Washing and fire-fighting accessories, up to 5 kg in all, bolt to the underside of a utility drone on two of these, one at each side. Each lies against a 1.2 mm sheet floor, between the belly's side wall, 9 mm outboard of its centre line, and a strip 9 mm inboard, and offers three M6 threads at 100 mm pitch; from the middle thread, the floor has 4.5 mm screw holes at 125 and 35 mm ahead and 60 mm aft. At full thrust, with no other payload aboard, a rail bears 70 N, dealers change the kits often and in the wet, and the year's need is 300.

The load is small; what wears is the thread, because kits come and go. The thin floor can't hold an M6 thread, so the rail is a solid bar of 6061-T6, 12 mm thick, which gives each M6 two diameters of thread.

At 14 mm wide it leaves 4 mm of metal beside an M6 hole and fits between wall and strip. It is 290 mm long, enough for the three M6 and the three M4 threads that hold it.

The M4 screws come down from inside the floor, at 23 N each on average, so nothing stands out below the rail. They sit at least 25 mm from any M6 hole.

The M6 threads run right through, but the floor above them is closed, so a kit's bolt must enter no more than 12 mm.

The rail is sawn from flat bar with raked ends, drilled, tapped and anodised.

The part in FreeCAD (millimetres):

```python
"""Payload rail."""

import FreeCAD as App
import Part
from FreeCAD import Vector

PAYLOAD_RAIL = (14, 290, 12)
PAYLOAD_RAKES = (6, 12)
PAYLOAD_SCREWS, PAYLOAD_HOLES = (-125, -35, 60), (-100, 0, 100)


def outline(points):
    """A polygon, as a face."""
    return Part.Face(Part.makePolygon(points + points[:1]))


def bore(part, places, d, depth):
    """The part with holes that run down from these places."""
    return part.cut([Part.makeCylinder(d / 2, depth, place, Vector(0, 0, -1)) for place in places])


width, length, tall = PAYLOAD_RAIL
rail = outline([
    Vector(-width / 2, -length / 2, 0),
    Vector(-width / 2, PAYLOAD_RAKES[0] - length / 2, -tall),
    Vector(-width / 2, length / 2 - PAYLOAD_RAKES[1], -tall),
    Vector(-width / 2, length / 2, 0),
]).extrude(Vector(width, 0, 0))
rail = bore(rail, [Vector(0, y, 0) for y in PAYLOAD_SCREWS], 4, tall)
rail = bore(rail, [Vector(0, y, 0) for y in PAYLOAD_HOLES], 6, tall)  # for the washing or fire-fighting accessories

result = rail
Part.show(result)
```
